Fourteen cables and a hose, some with M40 plugs, rise through the middle of a robot's turning joint. Between them and the joint's greased gears stands this part, which is fixed to the turning upper casting. Heights are below that casting's machined deck.

- Deck: 112 mm bore, 22 mm deep, with a 3.3 mm chamfer for an O-ring of 2.4 mm cord; four M6 threads on a 134 mm circle
- Hollow gear round it: 114 mm bore, up to 1000 rpm
- Lip seal 110 × 130 × 12 mm in the standing part, from 165 to 177 mm down; the joint turns at up to 143°/s
- Push-in plastic bushes line both mouths
- No load but the cables' rubbing
- 400 a year

The cables want the widest passage, and the spinning gear limits the outside to less than 114 mm. The seal sets 110 mm, which leaves 2 mm all round. A 5 mm wall then gives a 100 mm bore.

The part is turned from S235 tube, which saves boring out a solid bar. At the seal the surface moves at only 2.5 rad/s × 0.055 m = 0.14 m/s, so a ground track on soft steel will do. The tube ends 178 mm down, 1 mm past the seal.

The tube comes from above, against the seal's lip, which faces up to the grease. A plain 0.4 mm chamfer outside would leave its lower end 109.2 mm across. The free lip is narrower than that, so the edge would cut it or fold it over, and the joint would lose grease. This end therefore has a smooth taper from 110 to 104.5 mm over its last 5 mm, about 29° to the axis. The taper starts 173 mm down, below the lip, and leaves 1.25 mm of end face outside the mouth's chamfer. The lower bush is pushed in afterwards, from below.

Under the flange, a 20 mm long seat of 111.84 mm centres the tube in the deck's bore, and its shoulder closes the O-ring's chamfer. The flange is 152 mm across and 5 mm thick, with four 6.6 mm holes. Both mouths are chamfered 1 mm to start the bushes.

The part in FreeCAD (millimetres):

```python
"""J1 cable tube."""

import math
import FreeCAD as App
import Part
from FreeCAD import Vector

CLEAR = {3: 3.4, 4: 4.5, 5: 5.5, 6: 6.6, 8: 9, 10: 11, 12: 13.5, 16: 17.5, 20: 22}
PILOT_PLAY = 0.16  # on the shaft's diameter
tube, tube_l, tube_wall, tube_r, tube_screw = 110, 178, 5, 67, 6
PZ = Vector(0, 0, 1)


def polar(r, angle):
    return r * math.cos(math.radians(angle)), r * math.sin(math.radians(angle))


def ring(r, count, z, start=0):
    return [Vector(*polar(r, start + 360 * k / count), z) for k in range(count)]


def half_section(points):
    points = [Vector(r, 0, z) for r, z in points]
    return Part.Face(Part.makePolygon(points + points[:1]))


def cable_tube(seat, lead):
    """lead: the taper outside the lower end, which enters the seal, as (depth, length)."""
    r, bore = tube / 2, tube / 2 - tube_wall
    pilot = (tube + 2 - PILOT_PLAY) / 2
    flange, flange_t = tube_r + 1.5 * tube_screw, 5
    chamfer, bore_chamfer = 0.4, 1
    outer = [
        (r - lead[0], -tube_l),
        (r, lead[1] - tube_l),
        (r, -seat),
        (pilot - chamfer, -seat),
        (pilot, chamfer - seat),
        (pilot, 0),
        (flange - chamfer, 0),
        (flange, chamfer),
        (flange, flange_t - chamfer),
        (flange - chamfer, flange_t),
    ]
    inner = [
        (bore + bore_chamfer, -tube_l),
        (bore, bore_chamfer - tube_l),
        (bore, flange_t - bore_chamfer),
        (bore + bore_chamfer, flange_t),
    ]
    body = half_section(outer + inner[::-1]).revolve(Vector(0, 0, 0), PZ, 360)
    holes = [Part.makeCylinder(CLEAR[tube_screw] / 2, flange_t + 2, spot)
             for spot in ring(tube_r, 4, -1, start=45)]
    return body.cut(holes)


result = cable_tube(20, (2.75, 5))  # 104.5 across at the end, to open the seal's lip without harm
Part.show(result)
```
